A hand lever that presses filament against a drive wheel swings on this piece by about 6°. The lever is 10 mm thick, with a 5 mm hole. It lies above a flat aluminium floor and must clear it by 0.5 mm. An M3 screw with a 7 mm washer passes through everything into a motor and has to be tight without locking the lever. The floor ends 5.5 mm from the pivot. In use the pivot carries about 43 N, dry, in a room with some plastic dust. The yearly quantity is 4,000.

The screw must clamp something other than the lever, so the bush is longer than the lever is thick. A flange of 0.5 mm, the lever's 10 mm and 0.2 mm of end play make 10.7 mm. The screw tightens on the bush, and the lever stays free.

The flange is 8 mm across. It holds the lever off the floor and stays 1.5 mm inside the floor's edge.

Brass C360 runs dry against an aluminium lever, and 43 N over 4.92 x 10 mm is only 0.9 MPa. The outside is 4.92 mm, which gives 0.08 mm of play in the hole. The bore is 3.2 mm for the screw, leaving a wall of 0.86 mm. A 0.3 mm chamfer leads the lever on. The whole bush is turned, drilled and parted from bar in one chucking.

The part in CadQuery (millimetres):

```python
"""Lever bush."""

import cadquery as cq

LEAD_IN = 0.3
BUSH_D, BUSH_BORE, BUSH_FLANGE, BUSH_LENGTH = 4.92, 3.2, (8, 0.5), 10.7

flange, t = BUSH_FLANGE

# Half the section of a round piece, as (radius, z).
result = (
    cq.Workplane("XZ")
    .polyline([
        (BUSH_BORE / 2, 0),
        (flange / 2, 0),
        (flange / 2, t),
        (BUSH_D / 2, t),
        (BUSH_D / 2, BUSH_LENGTH - LEAD_IN),
        (BUSH_D / 2 - LEAD_IN, BUSH_LENGTH),
        (BUSH_BORE / 2, BUSH_LENGTH),
    ])
    .close()
    .revolve(360, (0, 0), (0, 1))
)
```
